On top of each lift cylinder of a portal sits a flat crosshead, 120 mm wide, that carries a chain sheave. Please design the upright that supports one end of the sheave's pin. Two stand on each crosshead, eight a year.

From the crosshead's top face, the pin's axis is 160 mm up. The pin is 50 mm in diameter. The sheave's bearing is 41 mm wide between the two uprights, and they need 42 mm between their inner faces.

The chain wraps over the sheave and comes no closer than 123 mm to the axis. The pin presses down. If the chain on the other mast breaks, this sheave carries 77 kN, so 38.5 kN falls on each upright. The two bores must line up, or the bearing will run skewed.

The load goes straight down into the crosshead, so a flat lug does the job: 120 mm wide at the foot to match the crosshead, tapering to a round top of 55 mm radius about the pin. That leaves 30 mm of steel round the finished bore and keeps the top well inside the chain's 123 mm.

At 20 mm thick, the pin bears with 38,500 / (50 × 20) = 38.5 MPa. That is low for S355 and leaves room for shock when a chain lets go.

The blank is laser-cut and welded upright. Welding would pull two finished holes out of line, so the 50 mm bores are finished together afterwards, in one pass through both cheeks. A blank cut at 50 mm would leave nothing to bore out, so the program draws it with a 46 mm hole, for 2 mm of steel a side.

The part in FreeCAD (millimetres):

```python
"""Crosshead cheek."""

import math
import FreeCAD as App
import Part
from FreeCAD import Vector

BOTH = (-1, 1)
SHEAVE_Z = 3200
SHEAVE_BEARING = (50, 80, 40)
CROSSHEAD_TOP = 3040
CHEEK = (120, 20)
BORING = 2  # steel left a side: both cheeks are bored in line to the pin's 50 after welding


def polar(radius, angle):
    return Vector(radius * math.cos(angle), radius * math.sin(angle), 0)


def lug_outline(base, height, radius, offset=0):
    """A lug that stands on y = -height, its base to one side by the offset, with a round top about the origin."""
    corners = [Vector(offset + way * base / 2, -height, 0) for way in BOTH]
    left, right = (polar(radius, math.atan2(p.y, p.x) + way * math.acos(radius / p.Length)) for p, way in zip(corners, BOTH))
    sides = Part.makePolygon([left, *corners, right])
    top = Part.Arc(right, Vector(0, radius, 0), left).toShape()
    return Part.Face(Part.Wire(sides.Edges + [top]))


base = CHEEK[0]
height = SHEAVE_Z - CROSSHEAD_TOP
thickness = CHEEK[1]
radius = CHEEK[0] / 2 - 5
hole = SHEAVE_BEARING[0] - 2 * BORING
offset = 0

outline = lug_outline(base, height, radius, offset)
outline.translate(Vector(0, 0, -thickness / 2))
piece = outline.extrude(Vector(0, 0, thickness))
piece = piece.cut(Part.makeCylinder(hole / 2, thickness + 2, Vector(0, 0, -thickness / 2 - 1)))

result = piece
Part.show(result)
```
